- Body of a worm-driven rotary stage. Datum: its underside and the table's axis.
- Seat: M6 at (25, −25), (−25, −25), (−25, 25); 3 mm dowels at (−26, −15), (26, 15), 2.5 proud.
- Upper bearing: 42 mm outside, underside at z 19.
- Lower bearing's ring: 49.97 mm pilot up to z 10, 53 mm flange, stopped at z 3 through a shim; must be locked.
- Wheel: 49.5 mm, at z 15.
- Worm carrier: 18 wide about x 30, from y −15.5, with an ear in to x 13.5 as far as y 32.5; from z 6 to 25.4, entering from above, 1.1 mm out of mesh. It rocks on a 3 mm pin at (36, 13), must be adjustable both ways from outside, and is clamped by an M3 at (17.5, 28). Its motor leaves toward +y.
- Table: 60 mm, underside at z 27.5, with a 44 mm boss down to z 26.3.
- Cover: 1.5 mm sheet on the top, sliding out toward +x from under the table; M2 at (35, −17.4), (42.3, 36.7), (−15.5, 37.5), (−15.5, 32).
- Home switch: board from x −10.5 to 5.5 and y 25.3 to 34, underside at z 19.5, M2 at (−6.5, 31); its lead leaves toward +y.
- Controller case: stands against the end at y 40.5, underside at z 4.5; its lug, x −19 to 10.8 from y 31.2, reaches under the housing up to z 9 and takes M3 from below at (−11, 36), (4, 36).
- Load: 4.2 N m tilting, 280 N a bearing.
- 120 a year.

Two bearing seats and a worm pocket must keep their places to hundredths, so the housing is milled and bored from solid 6061. The upper bearing presses into a 41.98 mm seat on a shoulder of 39 mm bore. From below, a 50 mm bore guides the lower ring, with a step at z 3 for its shim. Two M4 screws through the side walls lock that ring.

The carrier's pocket opens upward and toward the motor, with a 6 mm floor for pin and clamp screw. It stops at radius 23.8, leaving 2.8 mm round the upper bearing. On its outer side it has room for the carrier to stand out of mesh. Two M3 holes in that wall, at y −6 and 24.5, lie on either side of the pin, so one screw closes the mesh and the other opens it.

The worm box fills one corner, hence three M6 holes, in a 4 mm flange. The top is 25.5 mm high, with a land at 27 that leaves 0.5 mm under the table.

The model, in FreeCAD:

```python
"""Stage housing."""

import math
import FreeCAD as App
import Part
from FreeCAD import Vector

PITCH = {2: 0.4, 2.5: 0.45, 3: 0.5, 4: 0.7, 5: 0.8, 6: 1.0}
CLEAR = {2: 2.4, 2.5: 2.9, 3: 3.4, 4: 4.5, 5: 5.5, 6: 6.6}
LEAD_IN = 0.3  # chamfer on seats and shaft ends
DOWEL, DOWEL_PRESS = 3, 2.98
GRID = 25  # M6 on the 25 mm grid of a metric breadboard
STAGE_HOLES = [(GRID, -GRID), (-GRID, -GRID), (-GRID, GRID)]
STAGE_DOWELS = [(-26, -15), (26, 15)]
STAGE, STAGE_CORNER, FLANGE_T = 60, 4, 4
HOUSING_H, COVER_T, COVER_BORE, LAND_TIP = 25.5, 1.5, 45, -12
RELIEF, BOX_X, NECK_Y, HOUSING_CORNER = 19.6, 44.5, 40.5, 2.5
STEP_Y, STEP_Z = 31, 4.5
LAP_X, LAP_Z, LAP_SCREWS = 11, 9, [(-11, 36), (4, 36)]
COVER_SCREWS = [(35, -17.4), (42.3, 36.7), (-15.5, 37.5), (-15.5, 32)]
RING_SCREW_Z, MESH_SCREWS_Y = 6, (-6, 24.5)
MAIN_OD = 42
UPPER_BEARING_Z = 19
OUTER_SHOULDER = 39
RING_FLANGE = 53
RING_STEP = 3
RING_PILOT = 50
WHEEL_ROOM_Z, RING_RECESS, MAIN_SEAT = 17.4, RING_FLANGE + 0.4, MAIN_OD - 0.02  # seats N7
COVER_TAP = 5.2
SENSOR_TAP = 3.6
LAP_TAP = 6.3
WORM_X, WORM_Z = 30, 15
CARRIER_W = 18
CARRIER_Z = 6
CARRIER_FRONT = -15.5
CARRIER_EAR = (13.5, 32.5)
CARRIER_SCREW = (17.5, 28)
MESH_PIN = (36, 13)
MESH_SHIFT, POCKET_R, POCKET_CORNER = 1.1, 23.8, 2.7  # the carrier stands this far out of mesh while the wheel goes in
SENSOR_POCKET, SENSOR_Z, SENSOR_SCREW, SENSOR_NOTCH = (-11, 6, 25, 37), 19.5, (-6.5, 31), (-1, 5)


def outline(*corners):
    """A polygon of (x, y) or (x, y, radius) corners."""
    points = [Vector(c[0], c[1], 0) for c in corners]
    count = len(points)
    starts, ends, arcs = [], [], []
    for i, p in enumerate(points):
        if len(corners[i]) == 3:
            radius = corners[i][2]
            back = (points[i - 1] - p).normalize()
            ahead = (points[(i + 1) % count] - p).normalize()
            half = back.getAngle(ahead) / 2
            setback = radius / math.tan(half)
            middle = p + (back + ahead).normalize() * (radius / math.sin(half) - radius)
            starts.append(p + back * setback)
            ends.append(p + ahead * setback)
            arcs.append(Part.Arc(starts[i], middle, ends[i]).toShape())
        else:
            starts.append(p)
            ends.append(p)
            arcs.append(None)
    edges = []
    for i in range(count):
        if arcs[i]:
            edges.append(arcs[i])
        edges.append(Part.LineSegment(ends[i], starts[(i + 1) % count]).toShape())
    return Part.Face(Part.Wire(edges))


def prism(face, start, end):
    return face.translated(Vector(0, 0, start)).extrude(Vector(0, 0, end - start))


def turned(*profile):
    """A solid of revolution about z from (diameter, z) corners."""
    points = [Vector(d / 2, 0, z) for d, z in profile]
    face = Part.Face(Part.makePolygon(points + points[:1]))
    return face.revolve(Vector(0, 0, 0), Vector(0, 0, 1), 360)


def drilled(d, depth, mouth=0):
    """A hole down from z = 0 with a 140 degree point, and a 90 degree mouth of that diameter."""
    top = [(mouth, 0), (d, (d - mouth) / 2)] if mouth else [(d, 0)]
    return turned((0, 0), *top, (d, -depth), (0, -depth - d / 2 * math.tan(math.radians(20))))


def tapped(size, depth):
    """A blind thread down from z = 0; the core hole runs two pitches further."""
    core, end = size - PITCH[size], depth + 2 * PITCH[size]
    return turned((0, 0), (size, 0), (size, -depth), (core, -depth), (core, -end), (0, -end - core / 2 * math.tan(math.radians(20))))


def facing(point, normal):
    """A place whose z axis is the outward normal of a face."""
    return App.Placement(Vector(*point), App.Rotation(Vector(0, 0, 1), Vector(*normal)))


def cut(shape, tool, places):
    return shape.cut([tool.transformed(place.toMatrix()) for place in places])


def housing_outline():
    """The body above the flange: the square with three corners relieved for screw heads, the worm box and the neck."""
    s, e, c, r = STAGE / 2, RELIEF, HOUSING_CORNER, GRID - RELIEF
    return outline((-e, -s, c), (e, -s, c), (e, -e, r), (BOX_X, -e, c), (BOX_X, NECK_Y, 1), (-e, NECK_Y, 1), (-e, e, r), (-s, e, c), (-s, -e, c), (-e, -e, r))


def housing_footprint():
    s = STAGE / 2
    return outline((-s, -s, STAGE_CORNER), (s, -s, STAGE_CORNER), (s, -RELIEF, 3.2), (BOX_X, -RELIEF, HOUSING_CORNER), (BOX_X, NECK_Y, 1),
                   (-RELIEF, NECK_Y, 1), (-RELIEF, s, 3.2), (-s, s, STAGE_CORNER))


def hugging_wheel(corners, radius, corner, start, end):
    """A prism on an outline less a circle about the table's axis, with the two points that this leaves rounded."""
    wheel = Part.makeCylinder(radius, end - start + 2, Vector(0, 0, start - 1))
    body = prism(outline(*corners), start, end).cut(wheel).removeSplitter()
    points = [e for e in body.Edges
              if abs(math.hypot(e.CenterOfMass.x, e.CenterOfMass.y) - radius) < 0.01 and abs(e.CenterOfMass.y) > 0.01]
    return body.makeFillet(corner, points)


CARRIER_X = (WORM_X - CARRIER_W / 2, WORM_X + CARRIER_W / 2)


def carrier_pocket():
    (ear_x, ear_y), r = CARRIER_EAR, POCKET_CORNER
    left, right, front = CARRIER_X[0] - 0.4, CARRIER_X[1] + MESH_SHIFT + 0.2, CARRIER_FRONT - 0.1
    return hugging_wheel([(ear_x - 0.5, front), (right, front, r), (right, NECK_Y), (left, NECK_Y), (left, ear_y + 0.6, 3.2), (ear_x - 0.5, ear_y + 0.6, r)],
                         POCKET_R, r, CARRIER_Z, HOUSING_H)


def sensor_pocket():
    (x0, x1, y0, y1), (middle, width), r = SENSOR_POCKET, SENSOR_NOTCH, 2.2
    return outline((x0, y0, r), (x1, y0, r), (x1, y1, r), (middle + width / 2, y1), (middle + width / 2, NECK_Y), (middle - width / 2, NECK_Y), (middle - width / 2, y1), (x0, y1, r))


def housing_land():
    """The part of the top that stands level with the cover."""
    top = HOUSING_H + COVER_T
    side = outline((-STAGE, -STAGE), (-0.1, -STAGE), (-0.1, 0), (LAND_TIP, COVER_BORE / 2 - 0.1), (-STAGE, COVER_BORE / 2 - 0.1))
    land = prism(housing_outline(), HOUSING_H, top).common(prism(side, HOUSING_H - 1, top + 1))
    return land.cut(Part.makeCylinder(COVER_BORE / 2, COVER_T + 2, Vector(0, 0, HOUSING_H - 1)))


def neck_step():
    return Part.makeBox(2 * STAGE, STAGE - STEP_Y, STEP_Z, Vector(-STAGE, STEP_Y, 0))


def lap_rebate():
    return outline((-STAGE, STEP_Y), (LAP_X, STEP_Y, 3.2), (LAP_X, NECK_Y, 2.5), (LAP_X + 5, NECK_Y), (LAP_X + 5, STAGE), (-STAGE, STAGE))


def ring_screw_places():
    return [facing((0, -STAGE / 2, RING_SCREW_Z), (0, -1, 0)), facing((-STAGE / 2, 0, RING_SCREW_Z), (-1, 0, 0))]


def mesh_screw_places():
    return [facing((BOX_X, y, WORM_Z), (1, 0, 0)) for y in MESH_SCREWS_Y]


DOWEL_HOLE = (DOWEL + 0.02, 4)
UP, DOWN = (0, 0, 1), (0, 0, -1)

c = LEAD_IN
housing = prism(housing_footprint(), 0, FLANGE_T)
housing = housing.fuse(prism(housing_outline(), FLANGE_T, HOUSING_H)).removeSplitter()
housing = housing.fuse(housing_land()).removeSplitter()
housing = housing.cut(neck_step())
housing = housing.cut(prism(lap_rebate(), 0, LAP_Z)).removeSplitter()
housing = housing.cut(turned(
    (0, 0), (RING_RECESS, 0), (RING_RECESS, RING_STEP), (RING_PILOT + 2 * c, RING_STEP), (RING_PILOT, RING_STEP + c), (RING_PILOT, WHEEL_ROOM_Z),
    (OUTER_SHOULDER, WHEEL_ROOM_Z), (OUTER_SHOULDER, UPPER_BEARING_Z), (MAIN_SEAT, UPPER_BEARING_Z), (MAIN_SEAT, HOUSING_H - c), (MAIN_SEAT + 2 * c, HOUSING_H), (0, HOUSING_H)))
housing = housing.cut(carrier_pocket())
housing = housing.cut(prism(sensor_pocket(), SENSOR_Z, HOUSING_H)).removeSplitter()
housing = cut(housing, drilled(CLEAR[6], FLANGE_T), [facing((x, y, FLANGE_T), UP) for x, y in STAGE_HOLES])
housing = cut(housing, tapped(2, COVER_TAP), [facing((x, y, HOUSING_H), UP) for x, y in COVER_SCREWS])
housing = cut(housing, tapped(2, SENSOR_TAP), [facing((*SENSOR_SCREW, SENSOR_Z), UP)])
housing = cut(housing, tapped(3, LAP_TAP), [facing((x, y, LAP_Z), DOWN) for x, y in LAP_SCREWS])
housing = cut(housing, drilled(*DOWEL_HOLE, DOWEL + 2 * c), [facing((x, y, 0), DOWN) for x, y in STAGE_DOWELS])
housing = cut(housing, drilled(DOWEL_PRESS, CARRIER_Z, DOWEL + 2 * c), [facing((*MESH_PIN, 0), DOWN)])
housing = cut(housing, drilled(3, CARRIER_Z), [facing((*CARRIER_SCREW, 0), DOWN)])
housing = cut(housing, drilled(4, 6), ring_screw_places())
housing = cut(housing, drilled(3, 5), mesh_screw_places())

result = housing.removeSplitter()
Part.show(result)
```
